- Stub axle for the undriven end of a tipping basket, used in pool water.
- Measure from the outer face of the basket's lug, inward along the axis.
- Lug: from 0 to 12 mm, bore 8.05. An M3 screw crosses it at 6 mm through 3.2 mm holes, and must hold the pin so that it turns with the basket.
- Fixed nylon bearing: from 13 to 31 mm, bore 8.15.
- It is put in from outside once the basket's lugs stand outside their bearings. Nothing may stand out beyond the lug.
- Motion: 120 degrees, back and forth.
- Load: about 20 N across the axis.
- One a year.

Twenty newtons are little for an 8 mm pin, so fit and corrosion decide. It is turned from 6061 and anodised, which gives the nylon a hard, smooth surface.

The diameter of 7.95 slides into the lug with 0.1 mm to spare and runs in the bearing with 0.2. At 24 mm long the pin fills the lug, crosses the 1 mm gap and reaches 11 mm into the bearing. Its outer end is flush with the lug. The inner end has a 0.5 mm chamfer to find the bore.

An M3 thread goes right through, 6 mm from the outer end. The lug's screw threads into it, so one screw stops the pin from both turning and sliding out, without a nut.

The model, in CadQuery:

```python
"""Basket pin."""

import cadquery as cq

HINGE_D = 8
LUG_W = 12
BASKET_PIN_L = 24

HINGE_RUN = HINGE_D - 0.05
PIN_CROSS = LUG_W / 2

pin = (
    cq.Workplane("XY")
    .circle(HINGE_RUN / 2)
    .extrude(BASKET_PIN_L)
    .faces(">Z")
    .edges()
    .chamfer(0.5)
)
cross_hole = (
    cq.Workplane("YZ", origin=(0, 0, PIN_CROSS))
    .circle(3 / 2)
    .extrude(HINGE_D, both=True)
)

result = pin.cut(cross_hole)
```
